Job: connect a bought wheel to a gearmotor's shaft on a small indoor robot, so that it runs true and can be taken off with hand tools.

Distances are from the gearmotor's face, outward along the shaft.
- Shaft: 8 mm, ending at 24 mm, with a flat 0.5 mm deep from 6 mm on.
- Screw heads on the motor's mounting reach 4.7 mm.
- Wheel: 16 mm bore in a 4 mm web, four M4 clearance holes on a 28 mm circle. The web's inner face must sit at 23 mm; this puts the tyre's centre at 17 mm.
- The rim is hollow inside, 78 mm across.

Loads: 1.5 N m peak both ways, and 150 N across the shaft when someone leans on the robot. Two robots' worth is four; the year's need is 200.

Running true depends on the bore, the spigot and the face that the wheel sits on, so these three should come from one chucking. That makes it a turned part, in aluminium 6061.

The boss is 22 mm across and starts at 6 mm, clear of the motor's screw heads. A 38 mm flange, 6 mm thick, ends at 23 mm, where the web must sit. A spigot of 15.95 mm, 3 mm long, centres the wheel in its 16 mm bore, so the screws only clamp.

Four M4 threads go through the flange. A 10 mm screw passes the 4 mm web and fills all 6 mm.

For the torque an M4 set screw bears on the shaft's flat, at 11.5 mm, in the middle of the boss. The wall there is 7 mm, enough to bury a 6 mm screw. It is tightened before the wheel goes on, because the rim covers it afterwards.

The model, in CadQuery:

```python
"""Wheel hub. Sits on the gearmotor's shaft with a set screw on the flat; its spigot centres the wheel"""

import math
import cadquery as cq

LEAD_IN = 0.5
GEAR_SHAFT = (8, 24)
HUB_D, HUB_X, HUB_FLANGE, HUB_SPIGOT, HUB_PCD = 22, (6, 17), (38, 6), (16, 3), 28  # spigot and circle are the bought wheel's
DIAGONAL = range(45, 360, 90)


def polar(r, angle):
    return r * math.cos(math.radians(angle)), r * math.sin(math.radians(angle))


HUB_SCREWS = [polar(HUB_PCD / 2, a) for a in DIAGONAL]


def half_section(*points):
    """Half of a round piece about z, from (diameter, z) points."""
    return cq.Workplane("XZ").polyline([(d / 2, z) for d, z in points]).close()


HUB_FACE, HUB_SCREW_X, SPIGOT_D = HUB_X[1] + HUB_FLANGE[1], sum(HUB_X) / 2, HUB_SPIGOT[0] - 0.05
HUB_END = HUB_FACE + HUB_SPIGOT[1]
HUB_FRONT = [(SPIGOT_D - 2 * LEAD_IN, HUB_END), (SPIGOT_D, HUB_END - LEAD_IN), (SPIGOT_D, HUB_FACE), (HUB_FLANGE[0], HUB_FACE)]
HUB_BACK = [(HUB_D - 2 * LEAD_IN, HUB_X[0]), (HUB_D, HUB_X[0] + LEAD_IN), (HUB_D, HUB_X[1]), (HUB_FLANGE[0], HUB_X[1])]

result = (
    half_section(*HUB_FRONT, *HUB_BACK[::-1], (GEAR_SHAFT[0] + 2 * LEAD_IN, HUB_X[0]), (GEAR_SHAFT[0], HUB_X[0] + LEAD_IN), (GEAR_SHAFT[0], HUB_END))
    .revolve(360, (0, 0), (0, 1))
    .copyWorkplane(cq.Workplane("XY", origin=(0, 0, HUB_FACE)))
    .pushPoints(HUB_SCREWS)
    .hole(4, HUB_FLANGE[1])
    .copyWorkplane(cq.Workplane("YZ", origin=(HUB_D / 2, 0, 0)))
    .pushPoints([(0, HUB_SCREW_X)])
    .hole(4, HUB_D / 2)
)
```
